This piece holds a stepper motor and the far end of its worm in line, under a worm wheel that tilts a robot's head.

Datum: the top of a flat steel frame is z = 0. The worm's axis runs along y at z = 42, x = 0. The wheel's axis crosses above it at y = 0, z = 84; its tip radius is 32 mm.

The NEMA 17 motor has its face at y = 57 and its body beyond: a 22 mm pilot and four M3 threads on a 31 mm square. The worm's other end, at y = -20, carries a flanged bearing, 4 x 13 x 5 mm, with a 15 x 1 mm flange at the far side. The frame has 4.5 mm holes at y = -7 and 39, reached from below, and 3 mm dowel holes at y = 3 and 29, all at x = 0. A frame upright stands at x = -15 from y = -24 to 28, on a bend of 3 mm inner radius that begins at x = -12.

The wheel pushes the worm toward the motor with up to 133 N. 4,000 a year.

Motor and bearing must share one axis, so one piece carries both: a U of 4 mm steel, laser-cut and bent, which needs no die at this volume.

Bending alone would not line up the two ends. The bearing's seat is therefore reamed afterwards to 12.99 mm, in a jig that locates on the motor's face and pilot hole. The bearing's flange lies on the outer face, so the worm's thrust toward the motor pulls it home and spares the motor's bearings.

That thrust bends the upright: 133 N x 40 mm = 5.3 N m. In the foot at the screw hole, 20 mm wide net, this gives 100 MPa, well under the steel's 235.

The foot is 24 mm wide. It stops 3 mm short of the frame's upright, just where the frame's bend begins, so it must not grow wider. The front upright ends 11 mm above the worm's axis, about 6 mm below the wheel's teeth. M4 threads in the foot take screws from below, and two dowels, pressed into holes reamed to 2.98 mm, keep the mesh when the bracket is refitted.

CAD program (OpenSCAD, mm):

```openscad
// Worm bracket.

$fn = 96;

TILT_Z = 190;
// NEMA 17
STEPPER = 42.3;
STEPPER_HOLES = 31;
STEPPER_PILOT = 22;
FRAME_Z = 103;
FRAME_T = 3;
FRAME_TOP = FRAME_Z + FRAME_T;
WORM_MODULE = 2;
WORM_R = 12;
WORM_TEETH = 30;
WORM_Z = TILT_Z - WORM_R - WORM_MODULE * WORM_TEETH / 2;
TILT_MOTOR_Y = 57;
BRACKET_T = 4;
BRACKET_FRONT = -24;
BRACKET_HALF = 12;
BRACKET_SCREWS = [-7, 39];
BRACKET_DOWELS = [3, 29];
DOWEL = 3;
DOWEL_GRIP = 0.02;
WORM_SEAT = 12.99;

eps = 0.01;

// about the worm's axis and the frame's top
t = BRACKET_T;
h = BRACKET_HALF;
high = WORM_Z - FRAME_TOP;
front = BRACKET_FRONT + 2 * t;
rear = TILT_MOTOR_Y - 2 * t;
wide = STEPPER / 2 - 0.5;

// An upright plate of thickness t from y on, drawn in x, z.
module plate(y) {
    translate([0, y + t, 0]) rotate([90, 0, 0]) linear_extrude(t) children();
}

// Vertical holes through the base.
module holes(spots, d) {
    for (y = spots)
        translate([0, y, -eps]) cylinder(d = d, h = t + 2 * eps);
}

// The base with a square bend at each end, drawn in y, z.
module base() {
    rotate([90, 0, 90]) linear_extrude(2 * h, center = true)
        difference() {
            hull() for (y = [front, rear]) translate([y, 2 * t]) circle(2 * t);
            hull() for (y = [front, rear]) translate([y, 2 * t]) circle(t);
            translate([BRACKET_FRONT - 1, 2 * t])
                square([TILT_MOTOR_Y - BRACKET_FRONT + 2, 2 * t + 1]);
        }
}

module worm_plate() {
    difference() {
        hull() {
            translate([-h, 2 * t]) square([2 * h, t]);
            for (x = [-1, 1])
                translate([x * (h - 10), high + 11 - 10]) circle(10);
        }
        translate([0, high]) circle(d = WORM_SEAT);
    }
}

module motor_plate() {
    difference() {
        union() {
            offset(3) offset(delta = -3)
                polygon([
                    [-h, 2 * t], [h, 2 * t], [h, high - 28],
                    [wide, high - wide], [wide, high + wide],
                    [-wide, high + wide], [-wide, high - wide], [-h, high - 28]
                ]);
            // the foot keeps its corners square
            translate([-h, 2 * t]) square([2 * h, high - 28 - 2 * t]);
        }
        translate([0, high]) circle(d = STEPPER_PILOT + 0.2);
        for (u = [-1, 1], v = [-1, 1])
            translate([u * STEPPER_HOLES / 2, high + v * STEPPER_HOLES / 2])
                circle(d = 3.4);
    }
}

module worm_bracket() {
    difference() {
        union() {
            base();
            plate(BRACKET_FRONT) worm_plate();
            plate(TILT_MOTOR_Y - t) motor_plate();
        }
        holes(BRACKET_SCREWS, 4);  // M4
        holes(BRACKET_DOWELS, DOWEL - DOWEL_GRIP);
    }
}

worm_bracket();
```
